If the glue under a rotor magnet fails, the magnet must not reach the stator, and this piece is the safeguard. It surrounds 24 magnets of 35 g each, in two rows of 12 that together form a cylinder 78.2 mm across and 105 mm long, with their mass at a mean radius of 36.6 mm; the stator's bore is 80 mm, and at least 0.6 mm of running gap must remain. The rotor turns at 500 rpm and can run away to 1,500 at 100 °C, in a field that would heat a conducting sleeve; 3,000 rotors are built a year.

A metal sleeve would carry eddy currents, so the band is glass tape in epoxy, wound taut on the finished rotor and cured. Wound in place, it needs no fit and takes up small differences in magnet height.

The load is light. At 1,500 rpm (157 rad/s) a row of 12 loose magnets, 0.42 kg, pulls the band with 0.42 × 0.0366 × 157²/2π = 60 N. Over a section of 0.2 × 52.5 mm that is 6 MPa, far below what glass tape holds.

So the wall can be as thin as two layers of tape, 0.2 mm. The outside is then 78.6 mm and the running gap 0.7 mm. The band covers the full 105 mm, so both rows are held from end to end.

The part in CadQuery (millimetres):

```python
"""Magnet band. Resin-soaked glass tape, wound taut over both rows: it keeps a magnet in its seat if the glue lets go."""

import cadquery as cq

STACK_L = 105
MAGNET_T = 5
GLUE = 0.1
CORE_D = 68
BAND_T = 0.2
MAGNETS_D = CORE_D + 2 * (GLUE + MAGNET_T)

result = (
    cq.Workplane("XY")
    .circle(MAGNETS_D / 2 + BAND_T)
    .circle(MAGNETS_D / 2)
    .extrude(STACK_L)
)
```
